A gear motor sticks out of the inboard face of a solar-cleaning robot's end case and needs a shield against sun, rain and knocks; the motor itself is rated IP65. Measured from the motor's axis and the case's seating face, the motor is 57 mm square and reaches 113 mm out. Its lead leaves a block that extends to x = 40.5 at y = 13 to 27, between 61 and 83 mm out, and runs back to the case beside the motor. The case offers four blind M4 holes at (±51, ±25). Below, a beam socket swings past on a twist joint and comes up to y = -36.4. One is fitted per robot, 3,000 a year.

The shield is a five-sided box in ASA, which stands the sun, moulded with 2.5 mm walls and 0.55 degrees of draft so that it leaves the core.

The swinging socket sets the height: 69 mm puts the lower face at y = -34.5, just under 2 mm clear. The lead block sets the width: 91 mm outside leaves it about 1.7 mm. At 118 mm deep, the floor stands 2.5 mm off the motor's back.

Four ears, 3 mm thick, carry the screws outside the box, where a key reaches them from inboard. The floor's edge is rounded with 2.5 mm outside and 1.25 mm inside. There is no seal, because the motor has its own.

CAD program (OpenSCAD, mm):

```openscad
// Motor cover. The motor's axis lies at x = 0, y = 190, and the case's seating face at z = 18; the box reaches out from it toward -z.

$fn = 96;

MOTOR_Y = 190;  // the motor's axis
CLEAR_4 = 4.5;
RIB_Z = 18;
BOSS_D = 10;
BOX_W = 91;
BOX_H = 69;
BOX_FRONT_Z = -100;
BOX_WALL = 2.5;
BOX_R = 4;
BOX_SCREWS = [for (x = [51, -51], y = [25, -25]) [x, MOTOR_Y + y]];
BOX_EAR = 3;
EAR_DRAFT = 3;
MOULD_DRAFT = 0.55;
eps = 0.01;

// Half section of a drafted corner post, with its lower edge rounded.
module corner_profile(radius, z, round_r, over) {
    steps = 24;
    centre_z = z + round_r;
    centre_x = radius - (RIB_Z - centre_z) * tan(MOULD_DRAFT) - round_r / cos(MOULD_DRAFT);
    polygon(concat(
        [[0, z], [0, RIB_Z + over], [radius + over * tan(MOULD_DRAFT), RIB_Z + over]],
        [for (i = [0:steps])
            let (t = -90 * i / steps - MOULD_DRAFT * (1 - i / steps))
            [centre_x + round_r * cos(t), centre_z + round_r * sin(t)]]
    ));
}

// Rounded block from RIB_Z down to z, narrowing by its draft.
module drafted_block(width, height, radius, z, round_r, over = 0) {
    translate([0, MOTOR_Y, 0])
        hull()
            for (x = [-1, 1], y = [-1, 1])
                translate([x * (width / 2 - radius), y * (height / 2 - radius), 0])
                    rotate_extrude()
                        corner_profile(radius, z, round_r, over);
}

// Round-ended ear that carries a screw.
module ear(p) {
    r = (BOSS_D - 1) / 2;
    hull()
        for (x = [p[0], p[0] * 0.8])
            translate([x, p[1], RIB_Z - BOX_EAR])
                cylinder(h = BOX_EAR, r1 = r - BOX_EAR * tan(EAR_DRAFT), r2 = r);
}

difference() {
    union() {
        drafted_block(BOX_W, BOX_H, BOX_R + 1, BOX_FRONT_Z, BOX_WALL);
        for (p = BOX_SCREWS)
            ear(p);
    }
    // inside
    drafted_block(BOX_W - 2 * BOX_WALL, BOX_H - 2 * BOX_WALL, BOX_R + 1 - BOX_WALL,
                  BOX_FRONT_Z + BOX_WALL, BOX_WALL / 2, over = eps);
    for (p = BOX_SCREWS)
        translate([p[0], p[1], RIB_Z - BOX_EAR - eps])
            cylinder(h = BOX_EAR + 2 * eps, d = CLEAR_4);
}
```
